Cables on a jointed arm must be held clear of the surface they cross. The same part serves in two places: inside the base, under a harness 20 mm thick, and on top of the forearm, under tool lines up to 14 mm thick.
- Seat: a flat face with one M4 thread, the datum.
- The cables' underside passes 50 mm above the seat, and the tie point lies 26 mm from the thread, in the direction in which the cables run.
- A nylon cable tie holds the bundle and must not slide off.
- A snagged line may pull 80 N at the bundle's centre, in any direction.
- Coolant splashes on the forearm.
- 800 a year.

One screw, one tie point and 50 mm of height make a Z-shaped strip: a foot, a web and a tongue. It is laser-cut and bent twice, which needs no tool of its own.

With the thick harness the pull acts 60 mm above the seat and 26 mm from the screw along the cables, so its longest lever is √(60² + 26²) = 65 mm and the moment 80 × 65 = 5,200 N mm. The weakest place is across the screw hole. There 16 mm of width less 4.5 mm, at 3 mm thick, has a section modulus of 17 mm³ and sees about 300 MPa. Soft deep-drawing sheet could yield at that, so I take S355.

The web stands 12 mm from the screw. With 3 mm inside radii that leaves flat room for the screw's head. Two notches in the tongue, 5 mm long and 1.5 mm deep, keep the tie in place. Paint protects it.

The model, in OpenSCAD:

```openscad
// Cable stay.

$fn = 96;

eps = 0.01;

height = 50;
width = 16;
sheet = 3;
web = 12;
reach = 26;

clear_m4 = 4.5;

bracket_end = 5.5;
tie_notch = [5, 1.5];

function arc(centre, r, from, to, steps = $fn / 4) =
    [for (i = [0 : steps])
        let (a = from + (to - from) * i / steps)
        centre + r * [cos(a), sin(a)]];

module z_section(height, t, web, reach) {
    heel = -bracket_end;
    tip = reach + bracket_end;
    lower_bend = [web - t, 2 * t];
    upper_bend = [web + 2 * t, height - 2 * t];

    polygon(concat(
        [[heel, 0]],
        arc(lower_bend, 2 * t, -90, 0),
        arc(upper_bend, t, 180, 90),
        [[tip, height - t], [tip, height]],
        arc(upper_bend, 2 * t, 90, 180),
        arc(lower_bend, t, 0, -90),
        [[heel, t]]
    ));
}

// A foot with one screw, a web and a tongue that is notched for a cable tie.
module z_bracket(height, width, t, web, reach) {
    difference() {
        rotate([90, 0, 0])
            linear_extrude(width, center = true)
                z_section(height, t, web, reach);

        for (side = [0, 1])
            mirror([0, side, 0])
                translate([reach - tie_notch[0] / 2, width / 2 - tie_notch[1], height - 1.5 * t])
                    cube([tie_notch[0], tie_notch[1] + eps, 3 * t]);

        translate([0, 0, -eps])
            cylinder(d = clear_m4, h = t + 2 * eps);
    }
}

z_bracket(height, width, sheet, web, reach);
```
